Students change a plotter's pipette cartridge often, and each must return to the same height. The holder bolts to the right side of a support block. Datum: that side's lower front edge, x to the right, y to the rear, z up. The side is 14 mm deep and 13.5 high, with M2.5 threads at y 3.5 and 10, z 3.5. The cartridge, of plastic, has its back at y -4, spans x 4.5 to 16.5 and z -10 to 14, and has a notch across its back, 2.2 mm deep, from z 7.95 to 13.05. One M2.5 screw from the front passes it at x 7.1, z 10.5. If the cartridge lands on something, it is pushed up with as much as 500 N. 25 a year.

Height must come from a solid edge, as a single screw in a clearance hole would let the cartridge slip. A rib 5 mm high and 2 mm deep runs across the front and fills the notch to within 0.05 mm above and below. Its front edges are chamfered 0.5 mm, so the cartridge finds it by feel. Under 500 N the rib's root, 11.5 x 5 mm behind the cartridge less the screw's hole, shears at about 10 MPa.

The body is a 17 x 20 x 18 mm block of 6061. A groove 1 mm deep on its left side fits over the support block's 14 mm and stops it twisting. Two M2.5 screws from the right, their heads sunk 2.7 mm, hold its height by friction, which 500 N may overcome. With friction alone the holder would then slide up by as much as 0.4 mm, the play of the screws in their 2.9 mm holes, and every later cartridge would sit too high. So the body reaches down to z -3, while the groove ends at z 0. The ledge left there, 1 mm deep, catches under the support block. The groove's lower corners are relieved 2 mm wide for the support block's square ones, which leaves 12 mm of the ledge's length to bear. The holder must be pushed up until it touches there while its two screws are tightened, or the play remains. As the cartridge pushes up in front of the ledge, the ledge's front end bears most: 500 N on only 3 mm of its length makes about 170 MPa, still below the 275 MPa at which 6061-T6 yields. The cartridge's own screw has a thread 7 mm deep that starts in the rib. It is milled, for the groove and rib.

CAD program (OpenSCAD, mm):

```openscad
// Cartridge holder. The origin is on the body's front left edge, level with the brief's datum, 1 mm to the left of it and 4 mm in front of it.

$fn = 96;
eps = 0.01;

// M2.5 screws
M = 2.5;
PITCH = 0.45;
CLEARANCE = 2.9;
COUNTERBORE = 5;

SNUG = 0.05;

// Lamp block
block_x = 408;
block_y = 150;
block_w = 36;
block_d = 14;

// Holder
holder_x = 443;
holder_y = 146;
holder_z = 104;
holder_w = 17;
holder_d = 20;
holder_h = 15;
rib = [8, 13];
rib_t = 2;
lead_in = 0.5;
holes = [153.5, 160];
hole_z = 3.5;
ledge = 3;
relief = 2;

// Cartridge
cartridge_x = 448.5;
cartridge_z = 94;
screw_x = 2.6;
seat_z = 20.5;

// The lamp block's place in the holder
pocket_w = block_x + block_w - holder_x;
pocket_y = [block_y - holder_y, block_y + block_d + SNUG - holder_y];

// A hole from its mouth at the origin, up along z
module drill(d, depth) {
    translate([0, 0, -eps])
        cylinder(d = d, h = depth + eps);
}

// A blind thread; its tap drill runs two pitches further.
module tap(depth) {
    drill(M, depth);
    drill(M - PITCH, depth + 2 * PITCH);
}

module counterbore(depth, sunk) {
    drill(CLEARANCE, depth);
    drill(COUNTERBORE, sunk);
}

module body() {
    translate([0, 0, -ledge])
        cube([holder_w, holder_d, holder_h + ledge]);
}

module rib() {
    rib_h = rib[1] - rib[0];
    hull() {
        translate([0, lead_in - rib_t, rib[0]])
            cube([holder_w, rib_t - lead_in + eps, rib_h]);
        translate([lead_in, -rib_t, rib[0] + lead_in])
            cube([holder_w - 2 * lead_in, rib_t + eps, rib_h - 2 * lead_in]);
    }
}

module block_pocket() {
    translate([-eps, 0, 0])
        rotate([90, 0, 90])
            linear_extrude(pocket_w + eps) {
                // leaves a ledge that catches under the support block
                translate([pocket_y[0], 0])
                    square([pocket_y[1] - pocket_y[0], holder_h + eps]);
                // clears that block's square corners
                for (y = pocket_y)
                    translate([y, 0])
                        circle(d = relief);
            }
}

difference() {
    union() {
        body();
        rib();
    }

    block_pocket();

    for (y = holes)
        translate([holder_w, y - holder_y, hole_z])
            rotate([0, -90, 0])
                counterbore(holder_w, 2.7);

    translate([cartridge_x + screw_x - holder_x, -rib_t, cartridge_z + seat_z - holder_z])
        rotate([-90, 0, 0])
            tap(7);
}
```
